Each end of two AA cells in a plastic holder needs a contact through the end wall. One rivet is to serve all four places.

Requirements, measured from the rivet's axis and the face under its head:
- Pass 3.1 mm holes and clamp a 2.1 mm stack of soft plastic and 0.3 mm brass strip. At the minus ends the stack includes a spring's eye, 3.1 mm inside and 4.3 outside, lying under the tail.
- At the plus ends the head is the contact for a cell pip about 5 mm across, pressed on with 5.5 N.
- There the pip slides in sideways off a plastic ramp. The ramp ends 3.2 mm from the axis and stands 0.4 mm above the face under the head.
- Carry 0.7 A and stay bright in a drawer for years.
- Set by a simple bench press without splitting the plastic.
- 400,000 a year.

Brass conducts well and rolls over without cracking, and nickel plating keeps the contact clean. At 400,000 a year cold heading forms it quickly with little waste.

The head is 6.2 mm across, so it stays inside the ramp's end at 3.2 mm radius. Its edge is only 0.3 mm thick, 0.1 below the ramp, so the pip cannot catch on it. From there a bevel rises to a flat 4.4 mm across at 0.7 mm, where the pip rests.

The 3 mm shank is pierced at 1.8 mm, which leaves a 0.6 mm wall. That wall rolls outward under a light press, where a solid tail would need a blow that could split the plastic. The rolled rim is 4.6 mm across and covers the spring eye's 4.3 mm.

The part in OpenSCAD (millimetres):

```openscad
// Contact rivet. As set, its bevelled head on z = 0. At a plus end the head is the contact; at a minus end the head is outside, and the tail is rolled over the spring's eye.

$fn = 96;

holder_end = 1.2;
rivet_d = 3;
rivet_bore = 1.8;
rivet_head = 6.2;
rivet_head_t = 0.7;
rivet_edge = 0.3;
rivet_face = 4.4;
rivet_rim = 4.6;
rivet_rim_t = 0.4;
rivet_rim_r = 0.3;
strip_t = 0.3;
spring_wire = 0.6;
rivet_grip = spring_wire + holder_end + strip_t;  // under a plus contact, a pad takes the place of the spring's eye

module rivet() {
    tail = -rivet_grip - rivet_rim_t;
    rotate_extrude()
        polygon(concat(
            // head
            [[rivet_bore / 2, rivet_head_t],
             [rivet_face / 2, rivet_head_t],
             [rivet_head / 2, rivet_edge],
             [rivet_head / 2, 0]],
            // shank
            [[rivet_d / 2, 0],
             [rivet_d / 2, -rivet_grip]],
            // rolled rim, rounded at its lower edge
            [[rivet_rim / 2, -rivet_grip]],
            [for (a = [0 : -5 : -90])
                [rivet_rim / 2 - rivet_rim_r + rivet_rim_r * cos(a),
                 tail + rivet_rim_r + rivet_rim_r * sin(a)]],
            [[rivet_bore / 2, tail]]
        ));
}

rivet();
```
